- One of the two upright walls of a welded box boom that carries a load at its tip. x runs from the pivot axis, z from the floor.
- Root plate: face at x = 120, from z = 1510 to 1960.
- Roof: top at z = 1960, ends at x = 2060. Floor: underside at z = 1510, ends at x = 2620. Cross plates stand at x = 750, 1350 and 1900.
- The box is 340 wide outside.
- The tip's axis is at x = 2400 and hangs 6.9 kN there. With the boom's own weight the root sees 20 kN m.
- A drive stands between the walls at x = 2220. It is fitted from above and must be reached by hand.
- A sheet cover is held by M5 screws at (2100, 1900), (2240, 1560) and (2580, 1560).
- Indoors, within reach of hands. 240 a year.

Stiffness and easy welding matter more here than strength. Two walls 6 thick and 450 deep have a section modulus of 2 x 6 x 450² / 6 = 405,000 mm3. They would carry the 20 kN m at 49 MPa with no help from roof and floor. I use S355 plate, laser-cut in one length of 2500, so there is no joint in the loaded wall.

The full depth runs to x = 2140, just past the roof's end. There only 6.9 kN x 0.26 m = 1.8 kN m is left, so the top edge falls in a straight line to z = 1600 at the nose. That opens the drive to hands and tools, and still leaves 255 of depth at the tip's axis.

The three cover holes are tapped M5 in the plate in a jig, which saves nuts inside the box. The outline is broken by 0.4 on both faces for the fitters' hands.

CAD program (CadQuery, mm):

```python
"""Boom side, drawn lying flat: x is the brief's x, y is its height z, and the thickness runs along z."""

import cadquery as cq

BOOM_Z = 1510
BOOM_H = 450
BOOM_T = 6
ROOT_X = 100
ROOT_T = 20
BOOM_TOP = BOOM_Z + BOOM_H
COVER_SCREWS = [(2100, 1900), (2240, 1560), (2580, 1560)]
ROOF_END = 2060
NOSE_END = 2620
NOSE_TIP = 1600
EDGE_BREAK = 0.4  # on the cut edges of the large plates that hands meet


def break_edges(plate):
    """Chamfers a cut plate's outline on both faces."""
    return plate.faces("|Z").edges().chamfer(EDGE_BREAK)


BOX_X = ROOT_X + ROOT_T


def make_boom_side():
    side = (
        cq.Workplane("XY")
        .polyline([
            (BOX_X, BOOM_Z),
            (NOSE_END, BOOM_Z),
            (NOSE_END, NOSE_TIP),
            (ROOF_END + 80, BOOM_TOP),
            (BOX_X, BOOM_TOP),
        ])
        .close()
        .extrude(BOOM_T)
    )
    screw_holes = cq.Workplane("XY").pushPoints(COVER_SCREWS).circle(5 / 2).extrude(BOOM_T)
    return break_edges(side).cut(screw_holes)


result = make_boom_side()
```
